Link between piston and tool in an air cylinder with a rod that may not turn. Datum: the piston's front face.
- Guide: hexagonal hole, 10.04 ±0.02 mm across flats; roll 1 degree each way at most.
- Tool end: M10 x 1.25, 22 mm long, with its tip 125 mm ahead of the datum.
- Piston: aluminium, 9 mm bore. Its hubs, which can be swaged inward, end 3 mm ahead of the datum and 16 mm behind it. A 7 x 1 O-ring seals the bore.
- Bumpers end 5.5 mm ahead and 18.5 mm behind; E-rings for an 8 mm groove hold them.
- A rubber lip seal, 9.4 mm across flats at its lips, is pushed on over the tool end, with a sleeve covering the thread.
- Loads: 491 N push, 404 N pull, 3 kN blows.
- Drawn bar varies by 0.1 mm either way.
- Damp air; 20,000 a year.

The guide dictates a hexagon. Bar that varies by 0.1 mm would bind in it, so the flats are ground to 10 ±0.01 mm and polished. The play is then 0.07 mm at most, or 0.7 degrees of roll. I use 303 stainless, which turns freely and stands the damp.

Both ends are turned. In front, the M10 thread runs into an 8.3 mm neck, and the hexagon starts with a 35 degree cone from 9.2 mm, so the seal's lips ride up instead of being cut.

At the rear an 8.97 mm seat takes the piston. Two grooves with a 7.4 mm floor receive its hubs, the front one right against the hexagon's shoulder, which takes the push. The O-ring's groove lies between them. At that floor the section is 43 mm², so a 3 kN blow gives 70 MPa. Two 8 mm grooves hold the E-rings.

The model, in CadQuery:

```python
"""Piston rod."""

import math
import cadquery as cq

STROKE = 50
ROD_STANDOUT = 50  # ISO 6432 WF + AM: from the mounting shoulder of the cylinder's front cover to the rod's tip, retracted
EDGE = 0.3  # broken edges and small lead-ins
SPIGOT_END = 21.5
PISTON_LENGTH = 15
PISTON_BORE = 9
HUB_LENGTH = 3
TRENCH_DEPTH = 2
REAR_HUB_AT = PISTON_LENGTH - TRENCH_DEPTH
BUMPER_T = 3.5
BUMPER_HUB = 2
CLIP_GROOVE_D = 8
CLIP_T = 1
CLIP_SLOT = CLIP_T + 0.05
ROD_FLATS = 10  # ground; polishing rounds the corners a little, which are drawn sharp
ROD_THREAD_D = 10
ROD_END_LENGTH = 22
ROD_CHAMFER = 0.9
NECK_D, NECK_LENGTH = 8.3, 3
HEX_CONE_D, HEX_CONE_ANGLE = 9.2, 35  # the seal rides up this cone onto the hexagon
SEAT_PLAY = 0.03
SEAT_D = PISTON_BORE - SEAT_PLAY
ROD_GROOVE_D = 7.4  # floor of the swage grooves and of the gasket's
SWAGE_WIDTH, SWAGE_FLANK = 2.6, 0.7
GASKET_AT, GASKET_SLOT = 6.5, 1.4
ROD_STUB = 2  # beyond the rear ring
PISTON_AT = SPIGOT_END + BUMPER_T  # the piston's front face, behind that mounting shoulder, rod extended
ROD_TIP = -(PISTON_AT + ROD_STANDOUT + STROKE)
HEX_START = ROD_TIP + ROD_END_LENGTH
FRONT_CLIP_AT = -(BUMPER_T + BUMPER_HUB + CLIP_SLOT)
REAR_CLIP_AT = PISTON_LENGTH + BUMPER_T
ROD_TAIL = REAR_CLIP_AT + CLIP_SLOT + ROD_STUB


def tan(degrees):
    return math.tan(math.radians(degrees))


def half_section(points):
    """A section to revolve about Z, from (diameter, z) points."""
    return cq.Workplane("XZ").polyline([(d / 2, z) for d, z in points]).close()


def band(inner_d, outer_d, z, width):
    """The section of a plain ring or groove."""
    return half_section([(inner_d, z), (outer_d, z), (outer_d, z + width), (inner_d, z + width)])


def swage_grooves():
    """Outlines of the rod's two swage grooves, front to rear; the front one lies against the hexagon's shoulder."""
    front, rear = -HUB_LENGTH, REAR_HUB_AT + HUB_LENGTH - SWAGE_WIDTH
    return (
        [(ROD_GROOVE_D, front), (ROD_GROOVE_D, front + SWAGE_WIDTH - SWAGE_FLANK), (SEAT_D, front + SWAGE_WIDTH)],
        [(SEAT_D, rear), (ROD_GROOVE_D, rear + SWAGE_FLANK), (ROD_GROOVE_D, rear + SWAGE_WIDTH - SWAGE_FLANK), (SEAT_D, rear + SWAGE_WIDTH)],
    )


front_groove, rear_groove = swage_grooves()
neck = HEX_START - NECK_LENGTH
over = 2 * ROD_FLATS

# Hexagon, coned at the front
rod = (
    cq.Workplane("XY", origin=(0, 0, HEX_START))
    .polygon(6, ROD_FLATS / math.cos(math.radians(30)))
    .extrude(-HUB_LENGTH - HEX_START)
)
cone_end = HEX_START + (over - HEX_CONE_D) / 2 / tan(HEX_CONE_ANGLE)
rod = rod.cut(half_section([(HEX_CONE_D, HEX_START), (over, HEX_START), (over, cone_end)]).revolve())

# Threaded end with its neck
rod = rod.union(half_section([
    (0, ROD_TIP), (ROD_THREAD_D - 2 * ROD_CHAMFER, ROD_TIP), (ROD_THREAD_D, ROD_TIP + ROD_CHAMFER),
    (ROD_THREAD_D, neck - (ROD_THREAD_D - NECK_D) / 2), (NECK_D, neck), (NECK_D, HEX_START), (0, HEX_START),
]).revolve())

# Seat of the piston
rod = rod.union(half_section([
    (0, -HUB_LENGTH), *front_groove, *rear_groove,
    (SEAT_D, ROD_TAIL - 2 * EDGE), (SEAT_D - 2 * EDGE, ROD_TAIL), (0, ROD_TAIL),
]).revolve())

# Grooves for the gasket and the bumpers' rings
rod = rod.cut(band(ROD_GROOVE_D, over, GASKET_AT - GASKET_SLOT / 2, GASKET_SLOT).revolve())
for at in (FRONT_CLIP_AT, REAR_CLIP_AT):
    rod = rod.cut(band(CLIP_GROOVE_D, over, at, CLIP_SLOT).revolve())

result = rod
```
